Three of these planets go in the fast stage of each gearhead, so we need 9,000 a year.

Each runs on a needle bearing with a drawn cup, 9 mm outside and 9 mm wide, pressed into the planet. The pin stands on a carrier at a radius of 21.6 mm. Measured back from the carrier's face, two thrust washers of 10 mm diameter leave room from 0.5 to 10.1 mm. Leave 0.1 mm of end play at each side.

The planet meshes with a 48-tooth sun, whose teeth lie from 1.9 to 8.9 mm, and with a 96-tooth ring that ends at 9.0 mm. Teeth are module 0.6, 20 degrees. The planet has 24, thinned by 0.017 mm.

At peak the sun puts 44 N on a tooth. The planet turns on its pin at up to 5,300 rpm, in grease.

The bearing cup needs more length than the teeth do. At 44 N a face of 6 mm gives only about 36 MPa at the tooth roots, while the cup is 9 mm wide. So the planet is 9.4 mm long, with a toothed band in the middle and a plain hub standing out 1.7 mm at each side. That length leaves the 0.1 mm of end play at each washer.

The hubs are 12 mm across, below the 12.9 mm tooth roots, so the hob passes over them. They leave 1.5 mm of wall round the cup, and there is nearly 2 mm under the teeth. The band lies inside the width of both mating gears.

The planet is turned from 16MnCr5, hobbed and nitrided. The bore is then ground to 8.98 mm to grip the cup, and both end faces are ground for the washers.

The model, in CadQuery:

```python
"""Input planet. z = 0 is its end face away from the carrier, 10 mm behind the carrier's own face; z points toward the carrier."""

import math
import cadquery as cq

PRESS = 0.02
INPUT_NEEDLES = (5, 9, 9, 10)  # HK0509: bore, outside, width, needles
MODULE, PRESSURE_ANGLE = 0.6, 20
INPUT_THINNING = 0.017  # of the input planets' teeth, whose play the second stage divides
RING_TEETH = 96
INPUT_SUN_TEETH = 48
INPUT_PLANET_TEETH = (RING_TEETH - INPUT_SUN_TEETH) // 2
INPUT_PLANET_TIP = MODULE * (INPUT_PLANET_TEETH + 2)
INPUT_FACE = 6
INPUT_PLANET_L = 9.4
INPUT_PLANET_HUB = 12
INPUT_PLANET_STEP = (INPUT_PLANET_L - INPUT_FACE) / 2


def polar(r, angle):
    return r * math.cos(math.radians(angle)), r * math.sin(math.radians(angle))


def tooth_corners(teeth):
    """One pitch of involute outline about +x as arcs, (radius, angle) at each end and middle."""
    pitch, alpha = MODULE * teeth / 2, math.radians(PRESSURE_ANGLE)
    base, low, high = pitch * math.cos(alpha), pitch - MODULE, pitch + MODULE
    width = math.pi * MODULE / 2 - INPUT_THINNING

    def flank(r):
        roll = math.acos(min(1, base / r))
        return math.degrees(width / 2 / pitch + math.tan(alpha) - alpha - math.tan(roll) + roll)

    side = [(r, flank(r)) for r in (low, pitch - MODULE / 2, pitch, (pitch + high) / 2, high)]
    return [*[(r, -a) for r, a in side], (high, 0), *reversed(side), (low - MODULE / 4, 180 / teeth)]


def tooth_gaps(teeth, length):
    """What the hob takes from a blank."""
    points = [polar(r, a + 360 * k / teeth) for k in range(teeth) for r, a in tooth_corners(teeth)]
    gaps = cq.Workplane("XY").circle(MODULE * teeth).moveTo(*points[0])
    for k in range(0, len(points), 2):
        gaps = gaps.threePointArc(points[k + 1], points[(k + 2) % len(points)])
    return gaps.close().extrude(length)


hub = cq.Workplane("XY").circle(INPUT_PLANET_HUB / 2).extrude(INPUT_PLANET_L).edges("%CIRCLE").chamfer(0.3)
rim = (
    cq.Workplane("XY", origin=(0, 0, INPUT_PLANET_STEP))
    .circle(INPUT_PLANET_TIP / 2)
    .extrude(INPUT_FACE)
    .edges("%CIRCLE")
    .chamfer(0.3)
)

planet = (
    hub.union(rim)
    .faces(">Z")
    .workplane(origin=(0, 0, INPUT_PLANET_L))
    .hole(INPUT_NEEDLES[1] - PRESS)
    .faces("<Z or >Z")
    .edges(cq.selectors.RadiusNthSelector(0))
    .chamfer(0.2)
    .cut(tooth_gaps(INPUT_PLANET_TEETH, INPUT_PLANET_L))
)

result = planet
```
